- Carries a drone's cruise motor in front of its firewall, in the open airstream, and helps to cool it.
- Datum: the firewall's rear face, on the motor's axis; z forward.
- Firewall: disc of 77.94 mm diameter, z = 0 to 8, with four radial M3 threads at z = 4, on the diagonals. It has four 18 mm holes 25 mm from the axis: the top one holds the leads' grommet, and those at the sides and the bottom are open to the nacelle. Two M5 screw heads stand 5 mm high on its front, 10 mm to each side of the axis.
- Motor: mounting face at z = 20, four M4 threads on a 36 mm circle. Its base is 72 mm across; its turning bell, 77 mm, begins at z = 28.
- Three 4 mm leads come through the firewall and reach the motor 27 mm from the axis.
- Loads: 3 N·m of torque, and 100 N of hand load on the spinner, 141 mm ahead of the M3 screws.
- Rain. The motor must come off forward.
- 60 a year.

The motor has to run true to the firewall, and its heat needs a way out. A cup turned from 6061-T6 bar gives both: one axis for all its registers, and metal from the motor to the air.

It is 84 mm across and 28 mm long. The rear bore of 78 mm slides over the firewall. Four countersunk M3 screws hold it there, through a 3 mm wall that is thick enough for their heads. The hand load tips it by 14 N·m: about 130 N on each screw, or 180 N on two of them when the push is along a diagonal.

A 3 mm web at z = 17 to 20 carries the motor. The 9 mm between firewall and web takes the heads of the motor's screws and the bend in the leads. There are four 10 mm holes on a 54 mm circle. One passes the three leads in a bundle, and the others let air through, as does a 22 mm hole in the middle. In front the bore opens to 80 mm, which leaves 4 mm round the motor's base, and the rim stops where the bell begins.

Without a drain, rain that gets past the motor would stand up to 5 mm deep between web and firewall, and then spill into the nacelle. A 5 mm hole through the wall at the lowest point, at z = 12.5, lets it out. It lies opposite the leads' hole, so the cup goes on with the leads at the top.

The leads' hole is only 0.7 mm from the 8.6 mm bundle, and sharp edges there could chafe through it and short the motor. Both edges are therefore rounded by 0.5 mm, and the bundle is set in the hole with silicone before the cup goes onto the firewall. The silicone is an alkoxy-cure one, which doesn't attack copper. Motor and cup still come off forward together; the silicone is cut out only to change the motor.

CAD program (build123d, mm):

```python
"""Motor cup."""

import math
from collections import namedtuple
from build123d import *

Motor = namedtuple("Motor", "d high base_d base_pcd slots bearing shaft spigot")
CRUISE_MOTOR = Motor(77, 30, 72, 36, 18, 21, 12, 8)
CUP_D, CUP_BORE, CUP_REAR, CUP_WEB, CUP_FRONT, FIREWALL_THICK = 84, 78, -8, (9, 12), 20, 8
Z = Vector(0, 0, 1)
CUT = Mode.SUBTRACT
ON_BASE = (Align.CENTER, Align.CENTER, Align.MIN)
TAP_DRILL = {3: 2.5, 4: 3.3, 5: 4.2, 6: 5}
CLEAR = {3: 3.4, 4: 4.5, 5: 5.5, 6: 6.6}


def polar(radius, angle):
    return radius * math.cos(math.radians(angle)), radius * math.sin(math.radians(angle))


def circle_of(pcd, count=4, first=45):
    return [polar(pcd / 2, first + 360 * k / count) for k in range(count)]


def rod(at, way, d, length):
    return Solid.make_cylinder(d / 2, length, Plane(at, z_dir=way))


Bore = namedtuple("Bore", "at way d depth thread sink", defaults=(0, 0))


def bores(holes):
    cutters = []
    for at, way, d, depth, thread, sink in holes:
        core = TAP_DRILL[d] if thread else d
        mouth = [(sink / 2, -1), (sink / 2, 0), (d / 2, (sink - d) / 2)] if sink else [(d / 2, -1)]
        step = [(d / 2, thread), (core / 2, thread)] if 0 < thread < depth else []
        r = core / 2 if step else d / 2
        profile = Face(Wire.make_polygon([(u, 0, v) for u, v in [(0, -1), *mouth, *step, (r, depth), (0, depth + 0.6 * r)]]))
        cutters.append(Plane(at, z_dir=way) * Solid.revolve(profile, 360, Axis.Z))
    return cutters


LEAD_R = 27
CUP_SCREW_Z = FIREWALL_THICK / 2
CUP_DEEP, WEB_FRONT, WEB_REAR = CUP_FRONT - CUP_REAR, CUP_WEB[1] - CUP_REAR, CUP_WEB[0] - CUP_REAR
DRAIN_D, DRAIN_Z = 5, (FIREWALL_THICK + WEB_REAR) / 2  # midway between firewall and web
radial = lambda r, angle, z: (Vector(*polar(r, angle), z), Vector(*polar(1, angle), 0))
CUP_HOLES = [*(Bore((x, y, WEB_FRONT), -Z, CLEAR[4], 5) for x, y in circle_of(CRUISE_MOTOR.base_pcd)), *(Bore((x, y, WEB_FRONT), -Z, 10, 5) for x, y in circle_of(2 * LEAD_R, first=0)),
             *(Bore(at, -out, CLEAR[3], 5, 0, 6.8) for a in (45, 135, 225, 315) for at, out in [radial(CUP_D / 2, a, CUP_SCREW_Z)]),
             *(Bore(at, -out, DRAIN_D, 5) for at, out in [radial(CUP_D / 2, 270, DRAIN_Z)])]  # the drain, at the bottom: y is up

with BuildPart() as part:
    Cylinder(CUP_D / 2, CUP_DEEP, align=ON_BASE)
    chamfer(part.edges().filter_by(GeomType.CIRCLE), 0.5)
    add([rod((0, 0, 0), Z, CUP_BORE, WEB_REAR), rod((0, 0, WEB_FRONT), Z, CUP_BORE + 2, CUP_DEEP), rod((0, 0, 0), Z, 22, CUP_DEEP)], mode=CUT)
    add(bores(CUP_HOLES), mode=CUT)
    fillet(part.edges().filter_by(GeomType.CIRCLE).sort_by_distance((0, LEAD_R, WEB_FRONT))[:2], 0.5)  # both edges of the leads' hole, at the top

result = part.part
```
